- Holds a satellite receiver with compass at the end of a drone's boom, and a status lamp that people below can see.
- Datum: the receiver's upright axis, where it crosses the boom's axis; x points back along the boom.
- Boom: carbon tube 8 × 6 mm, ending at x = 14. An upright 3.1 mm hole crosses it at x = 30, for an M3 × 18 bolt with a 4 mm locknut.
- Receiver: a puck 50 mm across, 32 g, stuck on with a 20 mm foam pad. Its compass must stay level and must not turn on the boom.
- Lamp: 5 mm, with a 5.8 mm flange, 8.6 mm long; its wires come from above.
- Hard landings: allow 10 g, or about 3 N. Rain.
- One a year.

Loads are tiny here; what counts is that the compass can't twist. The sleeve grips 24 mm of boom in an 8.3 mm bore, and the upright bolt passes through both, which sets the plate level. Flats 12 mm apart seat its head and nut, so an 18 mm bolt has 6 mm left for the 4 mm nut.

The sleeve is 14 mm across, with 2.85 mm of wall round the boom. It runs under a round plate, 42 mm across and 3 mm thick, whose top is 8 mm above the boom's axis. That supports the foam pad fully and most of the puck.

The lamp hangs in a small boss 15 mm beyond the axis, past the sleeve's end, so nothing hides it from below. A step in the hole catches its flange.

Disc, cross sleeve and boss meet at odd heights. PA12 powder printing makes them as one piece without supports.

The model, in CadQuery:

```python
"""GPS seat. On the end of the boom, which runs along x at z = 0"""

import cadquery as cq

SIDES = (1, -1)
LEAD_IN = 0.5
BOOM_D, BOOM_BORE, BOOM_L, BOOM_Z, BOOM_FROM = 8, 6, 150, 4, 60
BOOM_PLAY = 0.3
BOOM_BOLTS = (72, 194)
BOOM_BOLT_D = 3.1
BOOM_FLAT = 6
GPS_X = 224
SEAT_D, SEAT_Z, SEAT_T, SEAT_SLEEVE, SEAT_GRIP, LAMP_X = 42, 12, 3, 14, 24, 15


def level(z):
    return cq.Workplane("XY", origin=(0, 0, z))


def boom_bolt_seat():
    """What a socket of the boom loses to its upright bolt: the hole, and a flat for head and nut."""
    return (
        cq.Workplane("XY")
        .circle(BOOM_BOLT_D / 2)
        .extrude(BOOM_FLAT, both=True)
        .union(
            cq.Workplane("XY")
            .pushPoints([(0, 0, s * (BOOM_FLAT + 2)) for s in SIDES])
            .cylinder(4, 4.5)
        )
    )


end, top = GPS_X - BOOM_FROM - BOOM_L, SEAT_Z - BOOM_Z
sleeve = cq.Workplane("YZ", origin=(-6, 0, 0)).circle(SEAT_SLEEVE / 2).extrude(6 + end + SEAT_GRIP)
mouth = cq.Workplane("YZ", origin=(end + SEAT_GRIP, 0, 0))

seat = (
    level(top)
    .circle(SEAT_D / 2)
    .extrude(-SEAT_T)
    .union(level(top).center(-LAMP_X, 0).circle(4.5).extrude(-7))
    .union(sleeve)
    .copyWorkplane(mouth)
    .cskHole(BOOM_D + BOOM_PLAY, BOOM_D + 2 * LEAD_IN, 90, SEAT_GRIP)
    .copyWorkplane(mouth)
    .hole(BOOM_BORE, SEAT_GRIP + end)
    .cut(boom_bolt_seat().translate((GPS_X - BOOM_BOLTS[1], 0, 0)))
    .copyWorkplane(level(top))
    .pushPoints([(-LAMP_X, 0)])
    .cboreHole(2 * 2.6, 2 * 3, 5)
)

result = seat
```
